A rubber wheel lies flat and rolls along the side of a pallet to guide a driving machine. You are designing the upright spindle that hangs this wheel from an arm.

- Datum: the wheel's mid-height. The hub reaches 25 mm above and below it, with a ball bearing at each end, 20 mm bore; inner rings are 28.6 mm outside, and a loose spacer sleeve, 22 mm long, fills the gap between them.
- The arm has an upright boss, 46 mm long with a 20.5 mm bore. Its lower face is 65 mm above the datum.
- The wheel's height must be adjustable by 10 mm in all, with ordinary spanners.
- Side load: 250 N at the datum; allow four times that for knocks.
- The wheel must be replaceable from below.
- Dusty floor, indoors. 200 a year.

Height adjustment and fixing can be one thing: a long M20 thread with a nut under the boss and another over it. Two 18 mm nuts and the 46 mm boss take 82 mm. The thread is 100 mm long, which leaves 18 mm for adjustment and for the thread's run-out at the collar.

A knock of 1,000 N bends the thread most at the lower nut, 51 mm above the wheel's middle when the wheel hangs lowest. On the 16.9 mm root that makes 51,000 / 476 = 107 MPa, which C45 carries well.

Below the thread a collar, 27 mm across and 8 mm high, stops the upper inner ring and stays clear of its seal. The journal is 19.98 mm, so the wheel slides on. It ends 0.5 mm short of the hub, and an M8 screw with a washer in its tapped end clamps the inner rings and their spacer against the collar from below.

Everything lies on one axis, so it is a plain turning job from bar. Zinc plating protects the open thread.

The part in CadQuery (millimetres):

```python
"""Feeler spindle, upright; z = 0 is the hub's upper face, 25 mm above the datum."""

import cadquery as cq

BEARINGS = {6201: (12, 18.4, 32, 10), 6003: (17, 22.8, 35, 10), 6204: (20, 28.6, 47, 14), 6206: (30, 40.2, 62, 16)}  # bore, inner ring, outside, width
SLIP = 0.02
FRONT_W = 50

seat = BEARINGS[6204][0] - SLIP
spindle = (
    cq.Workplane("XY", origin=(0, 0, 0.5 - FRONT_W))
    .circle(seat / 2).extrude(FRONT_W - 0.5)
    .faces("<Z").edges().chamfer(0.8)
    .faces(">Z").workplane().circle(27 / 2).extrude(8)
    .faces(">Z").edges().chamfer(0.5)
    .faces(">Z").workplane().circle(20 / 2).extrude(100)
    .faces(">Z").edges().chamfer(1.8)
    .faces("<Z").workplane().hole(8, 20)
)

result = spindle
```
